- Sets the preload of two taper roller bearings on a gear pinion in a robot's elbow.
- Bearings: 20 × 42 × 15 mm, back to back on a 20 mm shaft. The outer rings rest on a fixed shoulder of 36 mm bore between them.
- The outer faces of the inner rings, which are 15 mm wide each, stand 32 mm apart when the preload is right. The exact distance differs from one set to the next.
- A nut on the shaft presses the inner rings toward each other with about 15 kN, more than the pinion's 9 kN peak thrust. That force must not go through the rollers.
- Turns with the shaft, in grease.
- One for each robot, 1,500 a year.

Without something solid between the inner rings, the nut's whole 15 kN would wedge the rollers into their races. A plain ring takes it past them. Its length follows from the stack: 32 − 2 × 15 = 2 mm, and the last hundredths are ground to suit each set of bearings.

The bore is 20.1 mm, an easy slide on the shaft. I make the outside 25 mm, so the ring presses on the inner rings only and clears the fixed shoulder by 5.5 mm all round. After the 0.2 mm chamfers each face has 145 mm², so the clamp gives about 103 MPa, which C45 bears without hardening.

It is turned from tube, parted off and ground on the faces. Only their distance and parallelism matter, as a leaning face would tilt the inner rings.

The model, in build123d:

```python
"""J4 pinion spacer."""

import math
from collections import namedtuple
from build123d import *

def at_z(z):
    return Plane.XY.offset(z)


def axis_of(at):
    return at(1).origin - at(0).origin


def spot(at, level, place=(0, 0), way=1, spin=0.0):
    """A place on a plane, with z along its axis (way -1: against it) and x turned by spin."""
    return Location(Plane(at(level).from_local_coords(place), at(0).from_local_coords(polar(1, spin)) - at(0).origin, axis_of(at) * way))


def polar(r, angle, centre=(0, 0)):
    return centre[0] + r * math.cos(math.radians(angle)), centre[1] + r * math.sin(math.radians(angle))


def corner_arcs(corners):
    """Start, middle and end of the arc at each corner."""
    arcs = []
    for a, b, c in zip(corners[-1:] + corners, corners, corners[1:] + corners[:1]):
        tip = Vector(b[:2])
        back, on = (Vector(a[:2]) - tip).normalized(), (Vector(c[:2]) - tip).normalized()
        half = math.acos(back.dot(on)) / 2
        arcs.append((tip + back * (b[2] / math.tan(half)), tip + (back + on).normalized() * (b[2] / math.sin(half) - b[2]), tip + on * (b[2] / math.tan(half))))
    return arcs


def outline(corners, plane=Plane.XY):
    """The sketch of an outline with rounded corners, or of a circle of that diameter."""
    if not isinstance(corners, list):
        return plane * Face(Wire.make_circle(corners / 2))
    arcs, edges = corner_arcs(corners), []
    for corner, arc, following in zip(corners, arcs, arcs[1:] + arcs[:1]):
        edges += [Edge.make_three_point_arc(*arc)] if corner[2] else []
        edges.append(Edge.make_line(arc[2], following[0]))
    return plane * Face(Wire(edges))


def between(corners, at, start, end, place=(0, 0)):
    """Sketch, length and direction of an extrusion from one level to another."""
    return at(start) * Pos(*place) * outline(corners), abs(end - start), axis_of(at) * (end - start)


def chamfered(steps):
    """A turned profile from (diameter, z, chamfer if any) corners."""
    out = []
    for a, b, c in zip(steps[-1:] + steps, steps, steps[1:] + steps[:1]):
        toward = lambda p: (b[0] + 2 * b[2] * ((p[0] > b[0]) - (p[0] < b[0])), b[1] + b[2] * ((p[1] > b[1]) - (p[1] < b[1])))
        out += [toward(a), toward(c)] if len(b) > 2 else [b]
    return out


def sleeve(bore, d, z0, z1, edge=0.5):
    return chamfered([(bore, z0, edge), (d, z0, edge), (d, z1, edge), (bore, z1, edge)])


def half_section(steps, at=at_z, centre=(0, 0)):
    """Sketch and axis of a revolve, from (diameter, place along the axis, radius if rounded) corners."""
    origin, way = at(0).from_local_coords(centre), axis_of(at)
    plane = Plane(origin, at(0).x_dir, at(0).x_dir.cross(way))
    return outline([(s[0] / 2, s[1], s[2] if len(s) > 2 else 0) for s in steps], plane), Axis(origin, way)


PITCH = {3: 0.5, 4: 0.7, 5: 0.8, 6: 1, 8: 1.25, 10: 1.5, 12: 1, 14: 1, 16: 2, 25: 1.5, 36: 1.5, 44: 1.5}  # M12, M14 and those from M25 up are fine
LEAD_IN = {"seat": (0.5, 45), "gland": (0.7, 30)}  # width, degrees from the axis


def reamer_drill(d):
    return round(d) - (0.2 if d < 13 else 0.5)


def machine(cuts):
    """Takes the cuts out of the piece that is being built."""
    down = (Align.CENTER, Align.CENTER, Align.MAX)
    for cut in cuts:
        depth, way = abs(cut.mouth - cut.floor), math.copysign(1, cut.mouth - cut.floor)
        if cut.kind == "pocket":
            extrude(*between(cut.size, cut.at, cut.mouth, cut.floor), mode=Mode.SUBTRACT)
            continue
        with Locations(*[spot(cut.at, cut.mouth, place, way, 7) for place in cut.places]):
            Cylinder(cut.size / 2, depth, align=down, mode=Mode.SUBTRACT)
            if cut.kind == "tap":
                Cylinder(round(cut.size - PITCH[cut.size], 1) / 2, depth + 2 * PITCH[cut.size], align=down, mode=Mode.SUBTRACT)
            if cut.kind == "ream":
                Cylinder(reamer_drill(cut.size) / 2, depth + 1, align=down, mode=Mode.SUBTRACT)
            if cut.kind in LEAD_IN:
                width, angle = LEAD_IN[cut.kind]
                Cone(cut.size / 2 - width, cut.size / 2 + width, 2 * width / math.tan(math.radians(angle)), align=down, mode=Mode.SUBTRACT)


BEARINGS = {"6804": (20, 32, 7), "30202": (15, 35, 11.75), "32004": (20, 42, 15), "71818": (90, 115, 13), "RB6013": (60, 90, 13), "RA6008": (60, 76, 8)}
TAPER_WIDTHS = {"30202": (11, 10), "32004": (15, 12)}  # ISO 355: cone and cup
J4_TAPER = "32004"
J4_CONES = (54, 86)  # the back faces of the pinion's taper roller bearings
Turned = namedtuple("Turned", "profile cuts", defaults=((),))


def cone_spacer(bearing, cones):
    """It takes the clamping force past the rollers, and is ground to the length that preloads them."""
    bore = BEARINGS[bearing][0]
    return Turned(sleeve(bore + 0.1, bore + 5, 0, cones[1] - cones[0] - 2 * TAPER_WIDTHS[bearing][0], 0.2))


J4_SPACER = cone_spacer(J4_TAPER, J4_CONES)
piece = J4_SPACER

with BuildPart() as part:
    revolve(*half_section(piece.profile))
    machine(piece.cuts)

result = part.part
```
